- Upper cover of a small folding quadcopter. It also keeps both front arms down on their pivots.
- Datum: x to the tail, y from the centreline, z from the floor, in mm.
- Deck rim below: z 35, tail at x 63. Nose ahead: its rear edge is an arc of radius 156.9, at x −41.1 on the centreline.
- Hollow deck posts at (−28.5, ±22) and (53, ±7.5): upper bore 3.4, floor at z 35.3, holed for a 1.7 screw from below.
- Arm pivots at (−10, ±27): same bore, floor at z 39. Arm eyes, 14 across, top at z 41, need 0.05 above them and swing outward 110°.
- A stop key, 2.4 x 4.4, rises to z 43.3 about 10.5 ahead of each pivot. It takes 0.78 N m from the arm and needs propping.
- Power button: trapezoid, with its play x −27.8 to −2.2, half width 11.2 to 7.5. Its flange rests at z 47.1 and needs 0.5 of float.
- A warm circuit board lies beneath.
- 200,000 a year.

This is a large thin cover with many inside features, so I mould it in ABS with a 1.0 mm wall. The skirt has 2° of draft, and the arms' openings run down to the rim, so the core forms them without slides.

Bosses of 3.2 mm near the tip enter the deck's posts and locate the shell. The screws come from below and leave the outside unbroken. Over each pivot, crossed ribs 1.0 to 1.4 mm thick end at z 41.05, which gives the eye its float. The thicker rib is notched for the stop key and runs on 4 mm past it, so that the shell props the key when an arm is knocked.

A collar round the button's opening hangs down to z 47.6 and stops the flange with 0.5 mm of float. A slot of 22 x 1 mm in the flute on each side of the spine lets the board's warm air out. The stepped rings and trim lines are relief.

The part in FreeCAD (millimetres):

```python
"""Top shell."""

import math
import FreeCAD as App
import Part
from FreeCAD import Vector

WALL = 1.0
DRAFT = 1.0
BORE_DRAFT = 0.6
SHELL_SCREW, SMALL_SCREW = 1.7, 1.4  # tapping screws for plastics
PILOT = {SHELL_SCREW: 1.3, SMALL_SCREW: 1.1}
SHELL_SCREW_LENGTH = 5
TIP_ROOM = 0.8
DECK_Z = 32.5
SPLIT_Z = 35
DECK_TOP = DECK_Z + WALL
TAIL_X = 63
TOP_WALL, SKIRT_DRAFT = 1.0, 2.0
TOP_ROWS = [
    (-47, 49.5, 19.8, 52.3, 27.2, 52.0, 32.7, 46.3, 15.0, 49.5),
    (-43, 49.65, 20.1, 53.0, 27.3, 52.8, 33.0, 46.8, 14.5, 49.65),
    (-39, 49.8, 20.2, 53.7, 27.4, 53.5, 33.2, 47.2, 14.0, 49.8),
    (-33, 50.0, 19.0, 53.8, 26.6, 52.3, 33.1, 46.4, 13.2, 50.0),
    (-26, 50.25, 17.4, 53.8, 25.5, 50.6, 32.8, 45.3, 12.3, 50.25),
    (-15, 50.6, 15.0, 53.7, 24.5, 49.4, 32.3, 44.8, 10.6, 50.6),
    (-8, 50.85, 13.2, 53.4, 24.0, 48.6, 31.5, 44.6, 9.5, 50.85),
    (-1.5, 51.1, 11.6, 52.9, 21.2, 48.8, 26.6, 45.4, 8.3, 51.1),
    (4.5, 52.4, 10.4, 52.1, 18.2, 48.8, 22.1, 45.6, 6.0, 52.25),
    (8, 52.2, 10.0, 51.6, 17.0, 48.8, 20.3, 45.6, 5.0, 52.0),
    (14, 51.2, 9.5, 50.6, 16.0, 48.4, 19.3, 45.0, 4.8, 51.0),
    (30, 47.9, 9.5, 47.4, 15.5, 45.8, 19.0, 42.8, 4.8, 47.75),
    (46, 44.15, 9.5, 43.8, 15.5, 42.6, 18.8, 40.2, 4.8, 44.05),
    (58, 41.1, 9.5, 40.8, 15.3, 40.2, 18.4, 38.4, 4.8, 41.0),
    (65, 39.2, 8.5, 39.0, 13.3, 38.6, 16.0, 37.2, 4.3, 39.15),
]
SEAM_X, SEAM_RADIUS, SEAM_GAP = -41, 157, 0.1  # the nose seam is an arc in plan
SCOOP_Z = 49.7
BUTTON_FRONT = (-27.8, 11.2)
BUTTON_REAR = (-2.2, 7.5)
BUTTON_SEAT = 47.6
FUNNEL, FUNNEL_TILT, FUNNEL_STEP, FUNNEL_RINGS = (-33, 25.8, 51.2), 25, 0.55, (8.6, 6.6, 4.8, 3.0)
TRIM_LINE = [(-29, 26.9), (-17, 26.2), (-5.5, 25.2), (8.6, 16.8), (12.5, 15.6), (26, 14.8), (52, 14.3)]
TRIM_WIDTH, TRIM_DEPTH = 0.7, 0.3
CHANNEL_FROM, CHANNEL_TO, CHANNEL_RADIUS = (17.6, 11.4, 50.5), (54, 11, 43.3), 2.2
CHANNEL_VENT = (19, 41, 1.0)  # the slot along the flute's floor: x from and to, width
SLOT_FRONT, SLOT_REAR, SLOT_TOP = -26.5, 8, 41.5  # the opening that a front arm swings in
SHELL_POSTS = [(-28.5, 22), (53, 7.5)]  # x and y of the deck's posts on the right side
POST_BORE = 3.6
POST_FLOOR = 1.1
SHELL_SEAT = 34.2  # where the heads of the top shell's screws bear
HINGE_Y = 27
FRONT_HINGE_X = -10
EYE_HIGH = 7
EYE_LIFT = 0.5
END_FLOAT = 0.1
HUB_D = 8.1
FRONT_ROOT_Z = DECK_TOP + EYE_LIFT
PIVOT_SEAT = 3.9
PIVOT_TOP = EYE_HIGH + END_FLOAT / 2
KEY_TOP = 9.3
DETENT_LENGTH = 10.5
TIE_BACK = -16  # from the pivot: the thicker rib runs on ahead of the stop key, and props it
BOARD_Z = 37


def slope(degrees):
    return math.tan(math.radians(degrees))


def unit(v):
    return v * (1 / v.Length)


def line(a, b):
    return Part.LineSegment(a, b).toShape()


def outline(corners, z=0.0, inset=0.0):
    """A closed wire through anticlockwise corners (x, y, radius), moved inward by inset."""
    points, bends = [Vector(c[0], c[1], z) for c in corners], []
    for k, corner in enumerate(corners):
        a, b = unit(points[k] - points[k - 1]), unit(points[(k + 1) % len(points)] - points[k])
        turn = math.atan2(a.cross(b).z, a.dot(b))
        inward = unit(Vector(-a.y - b.y, a.x + b.x, 0))
        tip = points[k] + inward * (inset / math.cos(turn / 2))
        radius = max(corner[2] - math.copysign(1, turn) * inset, 0.2) if corner[2] else 0
        reach = radius * abs(math.tan(turn / 2))
        bends.append((tip - a * reach, tip + inward * math.copysign(radius / math.cos(turn / 2) - radius, turn), tip + b * reach))
    edges = []
    for last, bend in zip(bends[-1:] + bends, bends):
        if (bend[0] - last[2]).Length > 1e-4:
            edges.append(line(last[2], bend[0]))
        if (bend[2] - bend[0]).Length > 1e-4:
            edges.append(Part.Arc(*bend).toShape())
    return Part.Wire(edges)


def rect(x0, x1, y0, y1, radius=0.0):
    (x0, x1), (y0, y1) = sorted((x0, x1)), sorted((y0, y1))
    return [(x0, y0, radius), (x1, y0, radius), (x1, y1, radius), (x0, y1, radius)]


def around(x, y, wide, high, radius=0.0):
    return rect(x - wide / 2, x + wide / 2, y - high / 2, y + high / 2, radius)


def block(corners, z0, z1, inset=0.0, draft=DRAFT):
    """A prism with that outline at z0, which narrows toward z1 by its draft."""
    if not draft:
        return Part.Face(outline(corners, z0, inset)).extrude(Vector(0, 0, z1 - z0))
    return Part.makeLoft([outline(corners, z0, inset), outline(corners, z1, inset + abs(z1 - z0) * slope(draft))], True, True)


def turned(profile, x=0.0, y=0.0):
    """A body of revolution about the upright through x, y, from its corners (radius, z)."""
    side = Part.makePolygon([Vector(r, 0, z) for r, z in profile + profile[:1]])
    return Part.Face(side).revolve(Vector(0, 0, 0), Vector(0, 0, 1), 360).translated(Vector(x, y, 0))


def mirrored(shape):
    # mirror() applies a shape's own placement twice; inside a compound it has none
    return Part.Compound([shape]).mirror(Vector(0, 0, 0), Vector(0, 1, 0)).Solids[0]


def pair(*shapes):
    """The shapes and their mirror images on the craft's other side."""
    return [s for shape in shapes for s in (shape, mirrored(shape))]


def pilot(x, y, size, z0, z1):
    """A tapping screw's cored hole from its mouth at z0 to z1, with a lead-in."""
    r, way = PILOT[size] / 2, math.copysign(1, z1 - z0)
    return turned([(0, z0), (r + 0.2, z0), (r + 0.03, z0 + way * 0.25), (r - 0.02, z1), (0, z1)], x, y)


def spigot(x, y, seat, z1):
    """The boss that comes down from z1 into a hollow post, and its pilot hole."""
    floor, r = seat + POST_FLOOR, POST_BORE / 2 - 0.2
    body = turned([(0, floor), (r - 0.25, floor), (r, floor + 0.3), (r + (z1 - floor) * slope(BORE_DRAFT), z1), (0, z1)], x, y)
    return body, pilot(x, y, SHELL_SCREW, floor, seat + SHELL_SCREW_LENGTH + TIP_ROOM)


def even(rows, count):
    """Rows at even steps of x, on curves that pass through the given ones and never overshoot them."""
    rates = [[(v - u) / (b[0] - a[0]) for u, v in zip(a, b)] for a, b in zip(rows, rows[1:])]
    slopes = [rates[0], *([2 * p * q / (p + q) if p * q > 0 else 0 for p, q in zip(a, b)] for a, b in zip(rates, rates[1:])), rates[-1]]
    out = []
    for i in range(count):
        x = rows[0][0] + i * (rows[-1][0] - rows[0][0]) / (count - 1)
        k = min(sum(r[0] <= x for r in rows[1:]), len(rows) - 2)
        h = rows[k + 1][0] - rows[k][0]
        t = (x - rows[k][0]) / h
        out.append([(1 + 2 * t) * (1 - t) ** 2 * a + t * (1 - t) ** 2 * h * p + t * t * (3 - 2 * t) * b + t * t * (t - 1) * h * q
                    for a, b, p, q in zip(rows[k], rows[k + 1], slopes[k], slopes[k + 1])])
    return out


def bend(a, corner, b, full=0.64):
    """A curve from a to b that rounds the corner; 0.64 is a circle's share on an octagon."""
    curve = Part.BezierCurve()
    curve.setPoles([a, a + (corner - a) * full, b + (corner - b) * full, b])
    return curve.toShape()


def sunk(before, point, after, depth, drift):
    """The corner of an anticlockwise section across x, moved in by a wall's depth; drift is how it wanders along x."""
    a, b = unit(point - before), unit(after - point)
    inward = unit(Vector(0, -a.z - b.z, a.y + b.y))
    return point + inward * (depth * math.hypot(1, drift.dot(inward)) / math.sqrt((1 + a.dot(b)) / 2))


FRONT_HINGE = Vector(FRONT_HINGE_X, -HINGE_Y, FRONT_ROOT_Z)  # the left one
FUNNEL_TOP = App.Placement(Vector(*FUNNEL), App.Rotation(Vector(1, 0, 0), -FUNNEL_TILT))
BUTTON = [(BUTTON_FRONT[0], -BUTTON_FRONT[1], 1.6), (BUTTON_REAR[0], -BUTTON_REAR[1], 3.2), (*BUTTON_REAR, 3.2), (*BUTTON_FRONT, 1.6)]


def skirt(row):
    """Half the body's width at the split."""
    return row[6] + (row[7] - SPLIT_Z) * slope(SKIRT_DRAFT)


def other(p):
    return Vector(p.x, -p.y, p.z)


def top_skin(depth=0.0):
    """The top shell's outer body, or what lies that deep under its skin."""
    rows = even(TOP_ROWS, 29)
    marks = [[Vector(r[0], skirt(r), SPLIT_Z), *(Vector(r[0], r[k], r[k + 1]) for k in (6, 4, 2, 8)), Vector(r[0], 0, r[1])] for r in rows]
    sections = []
    for k, row in enumerate(marks):
        back, ahead, row = marks[max(k - 1, 0)], marks[min(k + 1, len(marks) - 1)], row + [other(row[4])]
        side, *upper = [sunk(*row[i - 1:i + 2], depth, (ahead[i] - back[i]) * (1 / (ahead[i].x - back[i].x))) for i in (1, 2, 3, 4, 5)]
        down = Vector(0, slope(SKIRT_DRAFT), -1)
        foot, knee = side + down * (side.z - SPLIT_Z + 2 * depth), side + down * (0.42 * (side.z - SPLIT_Z))
        corners = [side, *upper, *map(other, upper[2::-1]), other(side)]
        ends = [knee, *(a + (b - a) * share for a, b, share in zip(corners, corners[1:], (0.5, 0.5, 0.55, 0.15, 0.85, 0.45, 0.5, 0.5))), other(knee)]
        sections.append(Part.Wire([line(foot, knee), *(bend(a, c, b) for a, c, b in zip(ends, corners, ends[1:])),
                                   line(other(knee), other(foot)), line(other(foot), foot)]))
    return Part.makeLoft(sections, True, False, False, 8)


def ahead_of_seam(past=0.0):
    """All that lies ahead of the nose seam, and past it by so much."""
    disc = Part.makeCylinder(SEAM_RADIUS + past, 60)
    disc.rotate(Vector(0, 0, 0), Vector(0, 0, 1), 180)  # keeps the cylinder's own seam line off the nose
    return disc.translated(Vector(SEAM_X - SEAM_RADIUS, 0, 10))


def behind_tail(depth=0.0, lean=3.0):
    """All that lies behind the tail's face, which leans away from the split."""
    x = TAIL_X - depth
    side = [(x + 10 * slope(lean), SPLIT_Z - 10), (90, SPLIT_Z - 10), (90, SPLIT_Z + 20), (x - 20 * slope(lean), SPLIT_Z + 20)]
    return Part.Face(Part.makePolygon([Vector(u, -60, z) for u, z in side + side[:1]])).extrude(Vector(0, 120, 0))


def channel(depth=0.0):
    """The flute beside the spine, round at its front end and fading toward the tail."""
    run, r = Vector(*CHANNEL_TO) - Vector(*CHANNEL_FROM), CHANNEL_RADIUS + depth
    nose, rim = Vector(0, 0, -r), Vector(r, 0, 0)
    end, middle = Vector(CHANNEL_RADIUS - 0.6 + depth, 0, run.Length + 4), Vector(0, 0, run.Length + 4)
    side = Part.Wire([Part.Arc(nose, Vector(r * 0.6, 0, -r * 0.8), rim).toShape(), line(rim, end), line(end, middle), line(middle, nose)])
    up = Vector(-run.z, 0, run.x)
    place = App.Placement(Vector(*CHANNEL_FROM), App.Rotation(unit(up), unit(run.cross(up)), unit(run), "ZXY"))
    return Part.Face(side).revolve(Vector(0, 0, 0), Vector(0, 0, 1), 360).transformed(place.toMatrix())


def funnel_back(depth):
    """The swelling that backs the stepped funnel on each shoulder."""
    deep = len(FUNNEL_RINGS) * FUNNEL_STEP + depth
    body = turned([(0, -deep), (FUNNEL_RINGS[-1] / 2 + 0.6 + depth / 2, -deep), (FUNNEL_RINGS[0] / 2 + 3.6 + depth, 1.6), (0, 1.6)])
    return body.transformed(FUNNEL_TOP.toMatrix())


def top_room(depth):
    """The room under the top shell, that deep under each of its outer faces."""
    return top_skin(depth).cut(behind_tail(depth)).cut(pair(channel(depth))).cut(pair(funnel_back(depth)))


def arm_slot():
    """The opening in the right shoulder."""
    return block([(SLOT_FRONT, 21, 0), (SLOT_REAR - 2, 17.8, 0), (SLOT_REAR, 21, 0),
                  (SLOT_REAR, 40, 0), (SLOT_FRONT, 40, 0)], DECK_TOP, SLOT_TOP, draft=3)


def eye_keeper(top, back):
    """The crossed ribs round a pivot's boss, which keep the arm's eye down. One runs forward, takes the stop key and props it."""
    tie = block(rect(back, HUB_D / 2 - 0.1, -0.75, 0.75), top, PIVOT_TOP).cut(block(KEY, PIVOT_TOP, KEY_TOP + 0.3, -0.1, BORE_DRAFT))
    return [tie, block(around(0, 0, 1.2, HUB_D - 0.2), top, PIVOT_TOP, draft=BORE_DRAFT)]


STOP_BACK = -DETENT_LENGTH - 1.4
KEY = rect(STOP_BACK + 0.15, STOP_BACK + 2.55, -2, 2.4, 0.3)  # the deck's stop key, seen from the pivot: it enters this shell's thicker rib

bosses = [spigot(*SHELL_POSTS[0], SHELL_SEAT, 53), spigot(*SHELL_POSTS[1], SHELL_SEAT, 41.5),
          [s.translated(FRONT_HINGE) for s in spigot(0, 0, PIVOT_SEAT, 14)]]
pivot = [bosses[2][0], *(rib.translated(FRONT_HINGE) for rib in eye_keeper(16, TIE_BACK))]

room = top_room(TOP_WALL)
room = room.cut(block(BUTTON, SCOOP_Z + 1.5, BUTTON_SEAT, -1.3))  # collar that guides the button
room = room.cut(pair(bosses[0][0], bosses[1][0]))
# the arm slots join the room before the pivots are taken out, so that the pivots stand whole in both
room = room.fuse(pair(arm_slot())).cut(pair(*pivot))

shell = top_skin().cut([behind_tail(), *pair(channel())])
trim = [(x, y - TRIM_WIDTH / 2, 0) for x, y in TRIM_LINE] + [(x, y + TRIM_WIDTH / 2, 0) for x, y in TRIM_LINE[::-1]]
under_trim = top_skin(TRIM_DEPTH)
shell = shell.cut([strip.cut(under_trim) for strip in pair(block(trim, SPLIT_Z + 2, 60, draft=0))])
for step, d in enumerate(FUNNEL_RINGS, 1):
    ring = Part.Face(Part.Wire([Part.makeCircle(d / 2)])).transformed(FUNNEL_TOP.toMatrix())
    shell = shell.cut(pair(ring.translated(Vector(0, 0, -step * FUNNEL_STEP)).extrude(Vector(0, 0, 6))))
shell = shell.cut(room)
x0, x1, wide = CHANNEL_VENT
shell = shell.cut(pair(block(around((x0 + x1) / 2, CHANNEL_FROM[1], x1 - x0, wide, 0.45), BOARD_Z, CHANNEL_FROM[2], draft=0)))
shell = shell.cut([ahead_of_seam(SEAM_GAP), block(BUTTON, BUTTON_SEAT - 1, SCOOP_Z + 3, -0.05)])
shell = shell.cut(pair(*(hole for _, hole in bosses)))

result = shell.removeSplitter()
Part.show(result)
```
